- Base of a short linear motor axis, 298 mm long; 500 a year.
- Datum: middle of the length, rail centreline, machine bed at z = 0.
- Bed: four M5 screws at x ±100, y ±41.5, with 9 mm centring sleeves entering from below.
- Steel rail, 66 wide, sits at z = 10. Its underside has a hollow 42 wide and 11.5 high. Ten M4 screws at x 0, ±60, ±120, y ±25.5.
- End plates: two M6 screws at y ±13, z 13.5, and two 4 mm dowels at y ±25.5, z 5, at each end.
- Measuring tape 10 wide along y −57.5 at z = 10, held by M3 screws at x ±139.
- M4 earth point on the +y side.
- Loads: 1,340 N down through the rail; 2.0 kN pull on each M6 screw.
- Moving parts pass above z = 11.5 outside the rail. Width available: y −68 to +54.
- Dry hall; low mass matters.

Five hundred bases use about 150 m of section a year, enough for an extrusion die. 6063-T6 also lets me extrude the two end-screw ports, which sit inside the rail's hollow; the M6 threads then run 17 mm deep without long drilling.

The rail seat, tape ledge and locating land are milled. The land is 41.7 mm wide in the 42 mm hollow, and the rail is pushed against one flank to set it straight.

Two 8 mm ribs run under the rail screws, so each M4 gets a full 10 mm of metal. Between ribs and feet the deck is 2.5 mm thick. Pockets 180 mm long lighten the outer feet but stop short of the bed screws.

Those screws sit in counterbores 10 mm wide and 5 mm deep, which bring M5 heads flush. The sleeve seats below are 2 mm deep and leave 3 mm under each head. A small T-slot in the front edge can take a switch.

CAD program (FreeCAD, mm):

```python
"""Support profile."""

import FreeCAD as App
import Part
from FreeCAD import Vector

PITCH = {2: 0.4, 3: 0.5, 4: 0.7, 5: 0.8, 6: 1.0}
CLEAR = {2: 2.4, 3: 3.4, 4: 4.5, 5: 5.5, 6: 6.6}
LEAD_IN = 0.3
SLEEVE_D, SLEEVE_DEPTH = 9, 2  # H7 seat of a 9 mm centring sleeve
STROKE = 110
CARRIAGE_L = 176
BUFFER_L = 6
PROFILE_L = STROKE + CARRIAGE_L + 2 * BUFFER_L
SEAT_Z = 10
BASE_NEAR = -63.5
BASE_FAR = 48
DECK = 2.5
FOOT_Y = 35.5  # inner edge of the outer feet
RIB_W, HAUNCH = 8, 3  # under the rail screws
LAND_H, LAND_PLAY = 1.5, 0.15  # the rail is pushed against one flank of it
PORT_Y, PORT_Z = 13, 13.5
PORT_BOSS, PORT_THREAD = 12, 17
SLOT_Z, SLOT_MOUTH, SLOT_W, SLOT_LIP, SLOT_DEPTH = 4, 2.6, 4, 1, 3.3  # for a reference switch
MOUNT_X, MOUNT_Y, MOUNT_BORE, MOUNT_DEPTH = 100, 41.5, 10, 5  # the carriage uncovers each pair at the other end of its stroke
MOUNT_HOLES = [(i * MOUNT_X, s * MOUNT_Y) for s in (-1, 1) for i in (-1, 1)]
DOWEL_D = 4
DOWEL_Z = 5
DOWEL_HOLE = 6
DOWEL_GRIP = 0.03
BOND_X, BOND_Z, BOND_THREAD = 120, 5, 8  # M4 earthing point of the fixed link, on the far side
RELIEF_L, RELIEF_R, RELIEFS = 180, 6.5, [(-58, -31), (31, 45)]  # pockets in the outer feet, from y to y
HOLLOW_W = 42
RAIL_PITCH = 60
RAIL_SCREW_Y = 25.5
RAIL_HOLES = [(i * RAIL_PITCH, s * RAIL_SCREW_Y) for s in (-1, 1) for i in range(-2, 3)]
SCALE_Y = -57.5
CLAMP_SCREW = 10  # from the profile's end
CLAMP_HOLES = [(s * (PROFILE_L / 2 - CLAMP_SCREW), SCALE_Y) for s in (-1, 1)]
UP, DOWN = Vector(0, 0, 1), Vector(0, 0, -1)


def bore(d, depth, mouth, way, lead_in=0.0):
    """Cutters for a hole that starts at mouth and runs along way."""
    cutters = [Part.makeCylinder(d / 2, depth, mouth, way)]
    if lead_in:
        cutters.append(Part.makeCone(d / 2 + lead_in, d / 2, lead_in, mouth, way))
    return cutters


def drilled_depth(size, thread):
    return thread + 2 * PITCH[size]


def tapped(size, thread, mouth, way):
    return bore(size, thread, mouth, way) + bore(size - PITCH[size], drilled_depth(size, thread), mouth, way)


def both_sides(half):
    return half + [(-y, z) for y, z in reversed(half)]


def base_outline(stock=0.0):
    """The extruded section, with machining stock on the seats and the locating land."""
    seat, land, roof = SEAT_Z + stock, HOLLOW_W / 2 - LAND_PLAY + stock, SEAT_Z + LAND_H
    rib_in, rib_out, web = RAIL_SCREW_Y - RIB_W / 2, RAIL_SCREW_Y + RIB_W / 2, roof - DECK
    upper = [(land, seat), (land, roof)]
    lower = [(-FOOT_Y, 0), (-FOOT_Y, SEAT_Z - DECK), (-rib_out, SEAT_Z - DECK), (-rib_out, 0), (-rib_in, 0), (-rib_in, web - HAUNCH), (HAUNCH - rib_in, web)]
    slot = [(0, SLOT_MOUTH / 2), (SLOT_LIP, SLOT_MOUTH / 2), (SLOT_LIP, SLOT_W / 2), (SLOT_DEPTH, SLOT_W / 2)]
    slot += [(d, -h) for d, h in reversed(slot)]
    return [(BASE_NEAR, 0), *both_sides(lower), (BASE_FAR, 0), (BASE_FAR, seat), *both_sides(upper), (BASE_NEAR, seat),
            *[(BASE_NEAR + d, SLOT_Z + h) for d, h in slot]]


def along_profile(d, y, z):
    return Part.makeCylinder(d / 2, PROFILE_L, Vector(-PROFILE_L / 2, y, z), Vector(1, 0, 0))


points = [Vector(-PROFILE_L / 2, y, z) for y, z in base_outline()]
profile = Part.Face(Part.makePolygon(points + points[:1])).extrude(Vector(PROFILE_L, 0, 0))
# closed screw ports at the core size of M6
profile = profile.fuse([along_profile(PORT_BOSS, y, PORT_Z) for y in (-PORT_Y, PORT_Y)]).removeSplitter()
cutters = [along_profile(6 - PITCH[6], y, PORT_Z) for y in (-PORT_Y, PORT_Y)]

for x, y in MOUNT_HOLES:
    cutters += bore(MOUNT_BORE, MOUNT_DEPTH, Vector(x, y, SEAT_Z), DOWN, LEAD_IN)
    cutters += bore(CLEAR[5], SEAT_Z, Vector(x, y, SEAT_Z), DOWN)
for x, y in RAIL_HOLES:
    cutters += bore(4, SEAT_Z, Vector(x, y, SEAT_Z), DOWN)
for x, y in CLAMP_HOLES:
    cutters += bore(3, SEAT_Z, Vector(x, y, SEAT_Z), DOWN)
for x, y in MOUNT_HOLES:
    cutters += bore(SLEEVE_D, SLEEVE_DEPTH, Vector(x, y, 0), UP, LEAD_IN)

for y0, y1 in RELIEFS:
    relief = Part.makeBox(RELIEF_L, y1 - y0, SEAT_Z - DECK, Vector(-RELIEF_L / 2, y0, 0))
    corners = [e for e in relief.Edges if e.BoundBox.ZLength > 1]
    cutters.append(relief.makeFillet(RELIEF_R, corners))

for s in (-1, 1):
    end, inward = s * PROFILE_L / 2, Vector(-s, 0, 0)
    for y in (-PORT_Y, PORT_Y):
        cutters += bore(6, PORT_THREAD, Vector(end, y, PORT_Z), inward)
    for y in (-RAIL_SCREW_Y, RAIL_SCREW_Y):
        cutters += bore(DOWEL_D - DOWEL_GRIP, DOWEL_HOLE, Vector(end, y, DOWEL_Z), inward, LEAD_IN)

cutters += tapped(4, BOND_THREAD, Vector(BOND_X, BASE_FAR, BOND_Z), Vector(0, -1, 0))

for cutter in cutters:
    profile = profile.cut(cutter)

result = profile.removeSplitter()
Part.show(result)
```
